Ten fixed lines lie side by side on a sheet-metal floor in a robot track and must be held in their lanes. 300 holders are needed a year.

Lanes, as y from the track's middle, with line diameter (mm):
- -245 (22), -220 (14), -198 (16), -176 (14), -134 (10)
- -116 (8), -98 (8), -78 (12), -43 (8), -26 (8)

Fixing: M5 threads below the floor at y = -150 and -60.

Room: a sheet wall stands at y = -271 and a guide's foot ends at y = -1. A cable chain runs beyond that foot.

The lines carry power, data, gas and earth. They must not creep along the track or be cut by the holder. They are laid in from above, and the holder goes on last. Dry, dusty hall.

One comb pressed down over all ten lines replaces ten clips. Acetal is kind to cable jackets and insulates, and a laser cuts the whole outline from 12 mm sheet.

Each notch is as wide as its line but 0.4 mm less high, so tightening the screws squeezes every line lightly against the floor. The comb is 32 mm high. Over the 22 mm cable 10.4 mm of material remains.

It runs from y = -264 to -12, which clears the wall by 7 mm and the guide's foot by 11 mm. Webs between neighbouring notches are at least 7 mm wide.

Two 5.5 mm holes are drilled from the top edge through the full height, in the wider gaps at y = -150 and -60.

The model, in CadQuery:

```python
"""Cable cleat."""

import cadquery as cq

CABLE_Y = 127
CLEAT_YS, CLEAT_T, CLEAT_H, CLEAT_SCREW_YS, CLEAT_GRIP = (-264, -12), 12, 32, (-150, -60), 0.4
LINES = {
    "camera": (8, (11, 101), (60, CABLE_Y), -98),
    "arm signals": (12, (-11, 101), (46, CABLE_Y), -78),
    "signals": (8, (11, 86), (60, CABLE_Y + 18), -43),
    "encoder": (8, (-11, 86), (46, CABLE_Y + 18), -26),
    "feeder": (10, (11, 71), (30, CABLE_Y), -134),
    "gas": (8, (-11, 71), (12, CABLE_Y), -116),
    "motor": (14, (11, 52), (28, CABLE_Y + 18), -220),
    "welding": (16, (-11, 52), (-28, CABLE_Y), -198),
    "arm power": (22, (9, 26), (-85, CABLE_Y), -245),
    "earth": (14, (-13, 26), (-135, CABLE_Y), -176),
}
CLEAR = {4: 4.5, 5: 5.5, 6: 6.6, 8: 9, 10: 11, 12: 13.5, 16: 17.5, 20: 22}


def make_cable_cleat():
    """Clamps the fixed lines down in their lanes, behind the chain's inner guide."""
    side = cq.Workplane("YZ").workplane(offset=-CLEAT_T / 2)
    cleat = (
        side.moveTo(CLEAT_YS[0], 0)
        .rect(CLEAT_YS[1] - CLEAT_YS[0], CLEAT_H, centered=False)
        .extrude(CLEAT_T)
    )
    for d, _, _, lane in LINES.values():
        slot = (
            cq.Workplane("YZ", origin=(-CLEAT_T / 2, 0, 0))
            .center(lane, -CLEAT_GRIP)
            .slot2D(2 * d, d, 90)
            .extrude(CLEAT_T)
        )
        cleat = cleat.cut(slot)
    screws = (
        cq.Workplane("XY")
        .pushPoints([(0, y) for y in CLEAT_SCREW_YS])
        .circle(CLEAR[5] / 2)
        .extrude(CLEAT_H)
    )
    return cleat.cut(screws)


result = make_cable_cleat()
```
